This part carries one end of a combat robot's spinning weapon and is also the robot's front foot, whichever way up it lands. From the weapon's axis, with x rearward and z up, it must hold a flanged bearing (42 mm outside, 7 mm wide, flange 45 × 1.75 mm) that goes in from the outer side and takes 4.6 kN for 1 ms. Floor and lid lie at z = ±25 mm, are 6.35 mm thick and have slots of 15.4 × 6.75 mm centred at x = 31.25. A frame wall lies on the outer face from x = 22, and another closes the room at x = 41.7. Two M6 screws arrive from outside at x = 32.5, z = ±14 and need threads here. The robot's 88.9 mm wheels turn 112.5 mm behind the axis, and the weapon's 38.1 mm radius must stay 2 mm off the ground. Four a year.

Only 50 mm lies between floor and lid, and the bearing takes 42 of it. That leaves 4 mm of metal above and below, and 2.35 mm at the flange, so the plate has to be strong: 7075-T6, 6.35 mm thick to suit the slots. Its outline is laser-cut; seats and pockets are milled.

The bearing's seat is bored to 41.99 mm for a press fit, with a recess that sinks the flange flush. Tabs 15 mm long lock the plate into floor and lid.

Ahead of the bearing two mirrored horns run out to rounded tips 48.8 mm in front of the axis and 39.7 mm above and below it. Standing on wheel and horn, the weapon clears the ground by 3.0 mm. If the frame bears at the screws, the horn also takes 32.5 / 81.3 = 40% of the bearing's load in a downward hit; floor and screws take the rest. That share, 1.84 kN, sets the radius of the throat between the horns. At 38 mm it would leave a horn only 4.2 mm deep 9 mm behind the tip, which would see 6 × 1840 × 9 / (6.35 × 4.2²) = 890 MPa, against a yield of about 500. At 26 mm the horn is 4.0, 6.5 and 9.9 mm deep at 4, 9 and 16 mm behind the tip, and the stress peaks at the first of these, at 6 × 1840 × 4 / (6.35 × 4.0²) = 435 MPa. The deeper horns cost about 2.5 g a plate.

Both M6 holes have seats on the inner face for self-clinching nuts. Behind the bearing, a pocket and two dimples 4.8 mm deep remove mass.

The model, in FreeCAD:

```python
"""Upright. The origin is on the weapon's axis; x runs rearward, y along the brief's z, and z outward from the inner face."""

import math
import FreeCAD as App
import Part
from FreeCAD import Vector

HALF_H, PLATE_T = 25, 6.35  # half the height between floor and lid; thickness of both
TOP = HALF_H + PLATE_T
FIT = 0.3
UP_T = 6.35
UP_REAR_X = 41.5
TAB_X, TAB_L = 31.25, 15
HORN_START_X, HORN_R, HORN_ANGLE, HORN_RUN, TIP_R = -5, 60, 26.5, 18.5, 1
THROAT_X, THROAT_R = -24.7, 26  # a larger radius would thin the horns
BOLT_X, BOLT_Z = 32.5, 14
BOLT_HOLE, CLINCH_HOLE, CLINCH_DEPTH = 6.4, 8.7, 1.2  # M6, and the seat of a self-clinching nut's shank
POCKET_X, POCKET, POCKET_R, POCKET_DEPTH = 32, (14, 16), 3, 4.8  # lightens the upright under the frame wall
DIMPLES, DIMPLE_D = [(22, 18.5), (22, -18.5)], 8  # likewise
BEARING_OD = 42
BEARING_FLANGE_D = 45
BEARING_FLANGE_T = 1.75
SEAT_D = BEARING_OD - 0.01
SEAT_LEAD_IN = 0.3


def turned(v, angle):
    return App.Rotation(Vector(0, 0, 1), angle).multVec(v)


HORN_WAY = turned(Vector(-1, 0, 0), -HORN_ANGLE)
HORN_NORMAL = turned(Vector(0, 1, 0), -HORN_ANGLE)
HORN_CENTRE = Vector(HORN_START_X, HALF_H + HORN_R, 0)
HORN_BEND = HORN_CENTRE - HORN_NORMAL * HORN_R
TIP = HORN_BEND + HORN_WAY * HORN_RUN - HORN_NORMAL * TIP_R  # centre of the horn's tip


def line(a, b):
    return Part.LineSegment(a, b).toShape()


def arc(centre, r, a, b):
    """The shorter arc from a to b around the centre."""
    middle = centre + ((a - centre) + (b - centre)).normalize() * r
    return Part.Arc(a, middle, b).toShape()


def upright_outline():
    throat_centre = Vector(THROAT_X - THROAT_R, 0, 0)
    to_tip = TIP - throat_centre
    normal = turned(to_tip, -math.degrees(math.acos((THROAT_R + TIP_R) / to_tip.Length))).normalize()
    tab_x0, tab_x1 = TAB_X - TAB_L / 2, TAB_X + TAB_L / 2
    horn_start = Vector(HORN_START_X, HALF_H, 0)
    tip_start, tip_end = TIP + HORN_NORMAL * TIP_R, TIP - normal * TIP_R
    throat_end = throat_centre + normal * THROAT_R
    half = Part.makePolygon([
        Vector(UP_REAR_X, HALF_H, 0),
        Vector(tab_x1, HALF_H, 0),
        Vector(tab_x1, TOP, 0),
        Vector(tab_x0, TOP, 0),
        Vector(tab_x0, HALF_H, 0),
        horn_start,
    ]).Edges
    half += [
        arc(HORN_CENTRE, HORN_R, horn_start, HORN_BEND),
        line(HORN_BEND, tip_start),
        arc(TIP, TIP_R, tip_start, tip_end),
        line(tip_end, throat_end),
    ]
    other_half = [e.mirror(Vector(0, 0, 0), Vector(0, 1, 0)) for e in half]
    rear = line(Vector(UP_REAR_X, -HALF_H, 0), Vector(UP_REAR_X, HALF_H, 0))
    throat = Part.Arc(throat_end, Vector(THROAT_X, 0, 0), Vector(throat_end.x, -throat_end.y, 0)).toShape()
    edges = Part.sortEdges(half + other_half + [rear, throat])[0]
    return Part.Face(Part.Wire(edges))


upright = upright_outline().extrude(Vector(0, 0, UP_T))
tab_corners = [
    e for e in upright.Edges
    if e.BoundBox.ZLength > UP_T / 2 and abs(abs(e.CenterOfMass.y) - TOP) < 0.01
]
upright = upright.makeFillet(1, tab_corners)

seat_z = UP_T - BEARING_FLANGE_T
cuts = [
    Part.makeCylinder((BEARING_FLANGE_D + FIT) / 2, BEARING_FLANGE_T, Vector(0, 0, seat_z)),
    Part.makeCylinder(SEAT_D / 2, UP_T),
    Part.makeCone(SEAT_D / 2, SEAT_D / 2 + SEAT_LEAD_IN, SEAT_LEAD_IN, Vector(0, 0, seat_z - SEAT_LEAD_IN)),
]
for x, y in DIMPLES:
    cuts.append(Part.makeCylinder(DIMPLE_D / 2, POCKET_DEPTH, Vector(x, y, UP_T - POCKET_DEPTH)))

pocket = Part.makeBox(*POCKET, POCKET_DEPTH, Vector(POCKET_X - POCKET[0] / 2, -POCKET[1] / 2, UP_T - POCKET_DEPTH))
cuts.append(pocket.makeFillet(POCKET_R, [e for e in pocket.Edges if e.BoundBox.ZLength > POCKET_DEPTH / 2]))

for y in (BOLT_Z, -BOLT_Z):
    cuts.append(Part.makeCylinder(BOLT_HOLE / 2, UP_T, Vector(BOLT_X, y, 0)))
    cuts.append(Part.makeCylinder(CLINCH_HOLE / 2, CLINCH_DEPTH, Vector(BOLT_X, y, 0)))

for tool in cuts:
    upright = upright.cut(tool)

result = upright.removeSplitter()
Part.show(result)
```
